Base of a mobile robot's chassis, 600 a year. Datum: midway between the drive wheels, x sideways, y rearward, mm.

- A body drops over it: inside x ±178.8, y −268.8 to 267.6, front corners R23.8.
- Wheels, 140 across, reach through it from x ±106 to ±158, centred on y 0. Their axles lie 40 below and rise 10.
- Castor plates 70 × 88 at (±141, ±207), M6 at ±28, ±37 from there. Each takes 400 N over a sill, up to 26 outboard.
- Springs 25 across at (±85, 0). Rods 12 across at (±85, ±50), their bushings on M4 at ±16 in y.
- Cable bushes 25 at (±84.5, 89).
- Wheel guards: M5 at x ±130 and ±154, y ±105. Body: M5 at (±164, ±140).
- Sensors enter from below, x ±90, y −241 to −176. Their hatch has M4 at x ±86, y −163 and −253, and 6 mm pins at (±60, −253).
- Walls stand at x ±102.
- Cooling air enters at the rear.

The castors set the thickness. Swung outward, one loads the plate 141 + 26 − 102 = 65 mm outside the wall. Over the castor plate's 88 mm, 3.04 mm steel sees 400 × 65 / 136 mm³ = 191 MPa at the wall, and about 200 across the nut holes, under S235's yield. A 1.9 mm sheet would see about 490 and bend.

Everything else is outline and holes, so one laser-cut flat blank does it, coated after the walls are welded on. The edge stays 1.3 mm inside the body at the front and sides, with R22.5 front corners to match. Wheel openings are 60 by 140 mm: with the wheel fully up, the tyre's chord at the plate is 126 mm, which leaves 7 mm at each end.

Threads come from self-clinching nuts, in holes of 5.4, 6.4 and 8.7 mm for M4, M5 and M6. The body's screws pass through 5.5 mm holes. Eleven slots of 8 by 40 mm at the rear let in air through 34 cm².

The part in CadQuery (millimetres):

```python
"""Floor plate."""

import cadquery as cq

PLATE = 3.04
CLEAR = {3: 3.4, 4: 4.5, 5: 5.5, 6: 6.6, 10: 11}  # ISO 273 clearance holes
CLINCH = {3: 4.2, 4: 5.4, 5: 6.4, 6: 8.7}  # holes for self-clinching nuts
BUSH_HOLE = 25


def both(*spots):
    """The spots and their mirror images across the robot's middle."""
    return [(s * p[0], *p[1:]) for p in spots for s in (1, -1)]


def grid(dx, dy, x=0, y=0):
    """The four corners of a rectangle of half sizes dx, dy about x, y."""
    return [(x + i * dx, y + j * dy) for j in (-1, 1) for i in (1, -1)]


SIDE = 180
FRONT = -270
NOSE_R = 25
LIDAR_Y = -208
BODY_SCREWS = grid(164, 140)
FLOOR_GAP, FLOOR_REAR = 2.5, 266
WALL_Y = 89
TRAY_PIN = 6
MOTOR_CABLE_HOLES = both((84.5, WALL_Y))
HATCH_SCREWS, HATCH_PINS = grid(86, 45, y=LIDAR_Y), both((60, LIDAR_Y - 45))
WHEEL_D = 140
WHEEL_X = 135
GUARD_Y = 92
GUARD_SCREWS = [(x, s * (GUARD_Y + 13)) for x in (130, 154) for s in (1, -1)]
SLIDE_X = 85
ROD_D = 12
ROD_Y = 50
BUSHING_PITCH = 32
SPRING_D = 25
SPRINGS, RODS = both((SLIDE_X, 0)), [(s * SLIDE_X, y) for s in (1, -1) for y in (-ROD_Y, ROD_Y)]
BUSHING_SCREWS = [(x, y + s * BUSHING_PITCH / 2) for x, y in RODS for s in (-1, 1)]
CASTOR_X = 141
CASTOR_Y = 207
CASTOR_HOLES = grid(28, 37)
GUARD_NUTS = both(*GUARD_SCREWS)
CASTORS = grid(CASTOR_X, CASTOR_Y)
CASTOR_SCREWS = [(cx + x, cy + y) for cx, cy in CASTORS for x, y in CASTOR_HOLES]


def rounded(hx, hy, r, spots):
    """Blocks of half sizes hx, hy with round corners, as thick as the plate."""
    return cq.Workplane("XY").pushPoints(spots).rect(2 * hx, 2 * hy).extrude(PLATE).edges("|Z").fillet(r)


half, front, r = SIDE - FLOOR_GAP, FRONT + FLOOR_GAP, NOSE_R - FLOOR_GAP
plate = (
    cq.Workplane("XY")
    .moveTo(0, (front + FLOOR_REAR) / 2)
    .rect(2 * half, FLOOR_REAR - front)
    .extrude(PLATE)
    .edges("|Z and <Y").fillet(r)
    .edges("|Z and >Y").fillet(3)
    .cut(rounded(30, WHEEL_D / 2, 6, both((WHEEL_X - 1, 0))))
)

result = (
    plate.faces(">Z").workplane(origin=(0, 0, 0))
    .pushPoints([(x, 238) for x in range(-80, 81, 16)]).slot2D(40, 8, 90).cutBlind(-PLATE)  # cooling air comes in here
    .pushPoints(SPRINGS).hole(SPRING_D + 5)
    .pushPoints(RODS).hole(ROD_D + 2)
    .pushPoints(MOTOR_CABLE_HOLES).hole(BUSH_HOLE)
    .pushPoints(CASTOR_SCREWS).hole(CLINCH[6])
    .pushPoints(BODY_SCREWS).hole(CLEAR[5])
    .cut(rounded(93, 34.5, 4, [(0, LIDAR_Y - 0.5)]))  # for lidar and distance sensor
    .pushPoints(HATCH_PINS).hole(TRAY_PIN + 0.2)
    .pushPoints(HATCH_SCREWS + BUSHING_SCREWS).hole(CLINCH[4])
    .pushPoints(GUARD_NUTS).hole(CLINCH[5])
)
```
